This gate closes the rear of a toy wagon's tray, swings up when a finger or the sliding load pushes it, and must fall shut by its own weight; 100,000 a year are needed, for play with grain, beads and damp sand. Measured from the middle of the tray floor's rear edge (x forward, z up), the tray is 67.1 mm wide inside at the floor and 68.1 mm at its rim, z 22.7, and the hinge axis lies at x 9.5, z 16.2, where two rivets with 2 mm shanks clamp 1.65 mm of material against shoulders whose faces are 66.7 mm apart. Stops on the side walls, 2 mm deep and 9.7 mm high, fill x 2.4 to 6.5 and must hold the gate both shut and at 90 degrees, and a rearward pull of 70 N is shared by the two rivets.

A top-hung panel with an ear at each upper corner puts the weight behind the hinge, so no spring or latch is needed. It is a zinc die casting drawn square to its face. The ears stand along the draw, with 1 degree of draft outside and 1.5 inside, and come out without slides.

The panel is 2.4 mm thick, so its inner face meets the stops when shut. It clears the walls by 0.4 mm and the floor by 0.6 mm. Sunk panels 1 mm deep save mass and leave the border, posts and imitation grain chute as relief.

Each ear has a nose 8 mm ahead of the axis and 3 mm below it. At 90 degrees the nose has come round to x 6.5 and meets the stop's front face. The 2.2 mm rivet holes are drilled through both ears in line. At 35 N each, the shank presses on the ear with 35 / (2 x 1.65) = 11 MPa.

CAD program (FreeCAD, mm):

```python
"""Tailgate. Origin: the middle of the lower edge of its outer face."""

import FreeCAD as App
import Part
from FreeCAD import Vector
from math import cos, hypot, radians, sin, sqrt, tan

WIDTH = 70.5
TOP = 61.5
FLOOR = 38.8
WALL = 1.2
END_R = 1
FILLET = 0.6
DRAFT, CORE_DRAFT, POCKET_DRAFT, RELIEF_DRAFT = 1, 1.2, 3, 15
GATE_T, GATE_GAP, GATE_LIFT, RECESS = 2.4, 0.4, 0.6, 1  # gaps at its sides and over the floor
BORDER, BORDER_TOP, POST_Y, POST_W = 2, 1.5, 10, 1.6
CHUTE_Z, CHUTE_H, CHUTE_FOOT_W, CHUTE_OUT = 14.2, 8.5, 3, 0.9
PIVOT_X, PIVOT_Z = 9.5, 55
EAR_T, EAR_FLAT, EAR_REACH, EAR_ARC_R = 2, 7.5, 8, 10
LOBE_R = 5.3
LOBE_ARC = 53
NOSE_DROP = 3
BATTEN_H = 0.3  # ribs on the inner face
EAR_HOLE = 2.2


def rise(run, degrees):
    return run * tan(radians(degrees))


HALF = WIDTH / 2
INNER = HALF - WALL - rise(TOP - FLOOR, CORE_DRAFT)  # half the width of the floor
GATE_Z = FLOOR + GATE_LIFT


def cross_hole(x, z, diameter):
    """A hole drilled in line from both sides."""
    return Part.makeCylinder(diameter / 2, 2 * WIDTH, Vector(x, -WIDTH, z), Vector(0, 1, 0))


def trapezoid(x, y, z0, z1, half0, half1, inset=0):
    """A wire at x, centred on y, with half widths half0 at z0 and half1 at z1, all sides moved in by inset."""
    slope = (half1 - half0) / (z1 - z0)
    shift = inset * hypot(1, slope)
    low = half0 + slope * inset - shift
    top = half1 - slope * inset - shift
    z0, z1 = z0 + inset, z1 - inset
    return Part.makePolygon([
        Vector(x, y - low, z0),
        Vector(x, y + low, z0),
        Vector(x, y + top, z1),
        Vector(x, y - top, z1),
        Vector(x, y - low, z0),
    ])


def tapered(x, length, taper, *shape):
    """A trapezoid drawn out along X from x, narrowing by taper degrees."""
    start = trapezoid(x, *shape)
    end = trapezoid(x + length, *shape, inset=rise(abs(length), taper))
    return Part.makeLoft([start, end], True, True)


def across(wire, reach):
    """A profile in XZ extruded by reach to both sides."""
    return Part.Face(wire).translated(Vector(0, -reach, 0)).extrude(Vector(0, 2 * reach, 0))


drilled = True

high, pivot = TOP - GATE_Z, Vector(PIVOT_X, 0, PIVOT_Z - GATE_Z)
low_y, top_y = INNER - GATE_GAP, HALF - WALL - GATE_GAP
nose = pivot + Vector(EAR_REACH, 0, -NOSE_DROP)


def lobe(t):
    """The point at the fraction t of the arc under the pivot."""
    angle = radians(POCKET_DRAFT - 90 + t * LOBE_ARC)
    return pivot + Vector(LOBE_R * cos(angle), 0, LOBE_R * sin(angle))


# Panel with an ear at each upper corner
corners = trapezoid(0, 0, 0, high, low_y, top_y, inset=END_R)  # through the centres of the corner arcs
outline = corners.makeOffset2D(END_R).Wires[0]
outline_end = corners.makeOffset2D(END_R - rise(nose.x, DRAFT)).Wires[0]
panel = Part.makeLoft([outline, outline_end.translated(Vector(nose.x, 0, 0))], True, True)

root = Vector(GATE_T, 0, lobe(0).z - rise(PIVOT_X - GATE_T, POCKET_DRAFT))
ear_top = Vector(EAR_FLAT, 0, high)
chord = ear_top - nose
sagitta = EAR_ARC_R - sqrt(EAR_ARC_R**2 - (chord.Length / 2) ** 2)
ear_mid = (nose + ear_top) * 0.5 + Vector(chord.z, 0, -chord.x).normalize() * sagitta
side_edges = [
    Part.Arc(lobe(0), lobe(0.5), lobe(1)).toShape(),
    Part.LineSegment(lobe(1), nose).toShape(),
    Part.Arc(nose, ear_mid, ear_top).toShape(),
]
side_edges += Part.makePolygon([
    ear_top,
    Vector(0, 0, high),
    Vector(0, 0, 0),
    Vector(GATE_T, 0, 0),
    root,
    lobe(0),
]).Edges
side = across(Part.Wire(side_edges), HALF)
between_ears = tapered(GATE_T, nose.x, -1.5 * DRAFT, 0, 0, high, low_y - EAR_T, top_y - EAR_T)
gate = panel.common(side).cut(between_ears).removeSplitter()
outer_face = min(gate.Faces, key=lambda face: face.CenterOfMass.x)
gate = gate.makeFillet(FILLET, outer_face.Edges)

# Three sunk panels between the border and the posts
sunk_h = high - BORDER - BORDER_TOP
sunk_from, sunk_to = POST_Y + POST_W / 2, top_y - BORDER
sunk_y = (sunk_from + sunk_to) / 2
for y, half in (
    (0, POST_Y - POST_W / 2),
    (-sunk_y, (sunk_to - sunk_from) / 2),
    (sunk_y, (sunk_to - sunk_from) / 2),
):
    gate = gate.cut(tapered(0, RECESS, RELIEF_DRAFT, y, BORDER, BORDER + sunk_h, half, half))

# Grain chute: a wedge between the posts that runs out downward
foot = CHUTE_Z - CHUTE_H
wedge = across(
    Part.makePolygon([
        Vector(RECESS, 0, foot),
        Vector(RECESS, 0, foot + 2 * CHUTE_H),
        Vector(RECESS - 2 * CHUTE_OUT, 0, foot + 2 * CHUTE_H),
        Vector(RECESS, 0, foot),
    ]),
    2 * POST_Y,
)
chute = tapered(RECESS, -RECESS, RELIEF_DRAFT, 0, foot, CHUTE_Z, CHUTE_FOOT_W / 2, POST_Y).common(wedge)
gate = gate.fuse(chute)

# Battens on the inner face, and the rivet holes
for y in (-POST_Y, POST_Y):
    gate = gate.fuse(
        tapered(GATE_T, BATTEN_H, RELIEF_DRAFT, y, BORDER, high - BORDER, POST_W / 2, POST_W / 2)
    )
if drilled:
    gate = gate.cut(cross_hole(pivot.x, pivot.z, EAR_HOLE))

result = gate.removeSplitter()
Part.show(result)
```
